The suction fan of a robot vacuum cleaner needs a cover on its intake side. When the owner takes the dirt bin out, the intake lies open, so an 8.6 mm finger probe must not reach the blades.

Datum is the housing's rim plane on the impeller's axis, z outward. The housing is a circle of 53 mm about (−1, 1.5), with an outlet duct that runs to x 36 between y 8.5 and 27.5. Three 2.2 mm tapping screws enter it at 27.9 mm from the circle's centre, at 135°, 225° and 340°. The impeller has an eye of 23 mm, whose collar ends at z −0.5; the blades end at z −2.4. It turns at 12,000 rpm and makes about 400 Pa.

A foam ring, 25 by 38 mm and 4 mm thick, sits on the cover and seals against the bin's wall at z 4.7. Plan for 50,000 a year.

Two leaks matter: round the impeller's eye, and between fan and bin. A 2 mm plate in the housing's outline deals with the second, since it leaves 2.7 mm for 4 mm of foam.

For the first, a collar of 22 mm dips 1 mm into the 23 mm eye. Air that wants to slip back has to turn through a gap of 0.5 mm. The hole inside the collar is 19.6 mm wide and flares outward to 22, so the air enters smoothly.

Five spokes, 1.2 mm wide, meet in a 3 mm hub. The largest ball that fits between them is about 6.5 mm, so the probe stays out. They cost about a fifth of the opening. They stop 0.9 mm short of the blades and lie 0.6 mm below the outer face, clear of the bin.

The cover is moulded in PC-ABS with a straight pull, gated on the outlet's edge, and has 2.5 mm holes for the screws.

CAD program (CadQuery, mm):

```python
"""Fan inlet. z runs outward, and the housing's rim plane, the brief's datum, lies at z 16."""

import math
import cadquery as cq

THIN = 2.0
DRAFT = 0.6
SMALL_BOSS = 5.0
SMALL_CLEAR = 2.5
FAN_DEPTH = 16
EYE_R = 11.5
EYE_SPOKES, EYE_SPOKE_W, EYE_HUB_D = 5, 1.2, 3
SCROLL_R, SCROLL_SHIFT, OUTLET_X, OUTLET_H = 26.5, (-1, 1.5), 36, 15


def polar(radius, angle):
    return radius * math.cos(math.radians(angle)), radius * math.sin(math.radians(angle))


SCROLL_SCREWS = [
    (SCROLL_SHIFT[0] + x, SCROLL_SHIFT[1] + y)
    for x, y in (polar(SCROLL_R + 1.4, a) for a in (135, 225, 340))
]

# The volute, off the impeller's centre, and its outlet.
top = SCROLL_SHIFT[1] + SCROLL_R
outlet_start = SCROLL_SHIFT[0] + 4
rim = cq.Workplane("XY", origin=(0, 0, FAN_DEPTH))
scroll = rim.center(*SCROLL_SHIFT).circle(SCROLL_R).extrude(THIN)
outlet = (
    rim.center((outlet_start + OUTLET_X) / 2, top - 0.5 - (OUTLET_H + 4) / 2)
    .rect(OUTLET_X - outlet_start, OUTLET_H + 4)
    .extrude(THIN)
)
inlet = scroll.union(outlet)
for screw in SCROLL_SCREWS:
    inlet = inlet.union(rim.center(*screw).circle((SMALL_BOSS + 1.4) / 2).extrude(THIN))

# dips into the impeller's eye
eye = cq.Workplane("XY", origin=(0, 0, FAN_DEPTH - 1.5))
inlet = inlet.union(eye.circle(EYE_R - 0.5).extrude(1.5))
mouth = (
    cq.Workplane("XZ")
    .polyline([
        (0, FAN_DEPTH - 1.5),
        (EYE_R - 1.7, FAN_DEPTH - 1.5),
        (EYE_R - 1.6, FAN_DEPTH + 0.8),
        (EYE_R - 0.5, FAN_DEPTH + THIN),
        (0, FAN_DEPTH + THIN),
    ])
    .close()
    .revolve(360, (0, 0, 0), (0, 1, 0))
)
inlet = inlet.cut(mouth)

# keep fingers off the blades while the bin is out
guard_height = THIN - 0.6 + 1.5
guard = eye.circle(EYE_HUB_D / 2).extrude(guard_height, taper=DRAFT)
spoke = (
    eye.center((EYE_R - 0.8) / 2, 0)
    .rect(EYE_R - 0.8, EYE_SPOKE_W)
    .extrude(guard_height, taper=DRAFT)
)
for k in range(EYE_SPOKES):
    guard = guard.union(spoke.rotate((0, 0, 0), (0, 0, 1), 360 * k / EYE_SPOKES))
inlet = inlet.union(guard)

inlet = inlet.cut(rim.pushPoints(SCROLL_SCREWS).circle(SMALL_CLEAR / 2).extrude(THIN))

result = inlet
```
